- Job: carries one payload rail of a mobile robot above its electronics, and passes the load to three posts.
- Datum: the middle of the beam's top face; x runs along it.
- Above: a 3 mm sheet ledge, the deck and the rail, 800 mm long. M5 screws come down through them at x = ±53, ±159 and ±371 mm, and reach 13 mm below the datum.
- Below: posts of 25 × 25 mm steel tube at x = 0 and ±340 mm, joined for good.
- On the outboard face: a cable clip at x = ±290 mm, 12.5 mm down, each held by an M5 screw.
- Leads cross underneath, 34 mm below the datum.
- Load: half of an 80 kg payload, 392 N, at any one point.
- Needed: 300 a year, for indoor use.

With leads 34 mm down, the beam can be 25 mm deep, the same as the posts. I use 25 × 25 × 2 mm square tube in S235, sawn to the rail's 800 mm, so that the rail is backed to its ends and the outer screws have metal round them.

The worst place is the screw hole at 159 mm, near the middle of a 340 mm span. 392 N there gives 33 N m. With the hole taken out of the top wall, the stress is about 36 MPa, so a bump of three times the load is still well below yield.

The wall is too thin to tap for M5. Six holes of 7 mm in the top and two in the outboard face take rivet nuts, and 9 mm countersinks let the ledge lie flat over them. The tube's inside is 21 mm high, so the screws' 13 mm ends freely.

The model, in FreeCAD:

```python
"""Top beam. The origin is in the middle of the tube, 12.5 mm below the datum on its top face; z is up and +y is outboard."""

import FreeCAD as App
import Part
from FreeCAD import Vector

RAIL_L = 800
RAIL_PITCH = 106
RAIL_SCREWS = [k * RAIL_PITCH for k in (-3.5, -1.5, -0.5, 0.5, 1.5, 3.5)]
TUBE, TUBE_WALL, TUBE_R = 25, 2, 4
RIVET_NUT = (7, 9, 11)
CLIP_X = 290
X, Y, Z = Vector(1, 0, 0), Vector(0, 1, 0), Vector(0, 0, 1)
BOTH = (-1, 1)


def rounded_bar(length, width, radius):
    bar = Part.makeBox(length, width, width, Vector(-length / 2, -width / 2, -width / 2))
    return bar.makeFillet(radius, [e for e in bar.Edges if abs(e.Length - length) < 1e-6])


def tube(length, holes):
    outside = rounded_bar(length, TUBE, TUBE_R)
    inside = rounded_bar(length, TUBE - 2 * TUBE_WALL, TUBE_R - TUBE_WALL)
    return outside.cut(inside).cut(holes)


def in_wall(x, face):
    """For a rivet nut, countersunk so that its head lies flush."""
    at = X * x + face * (TUBE / 2)
    hole = Part.makeCylinder(RIVET_NUT[0] / 2, TUBE_WALL, at, -face)
    sink = Part.makeCone(RIVET_NUT[1] / 2, 0, RIVET_NUT[1] / 2, at, -face)
    return hole.fuse(sink)


result = tube(RAIL_L, [*[in_wall(x, Z) for x in RAIL_SCREWS], *[in_wall(side * CLIP_X, Y) for side in BOTH]])
Part.show(result)
```
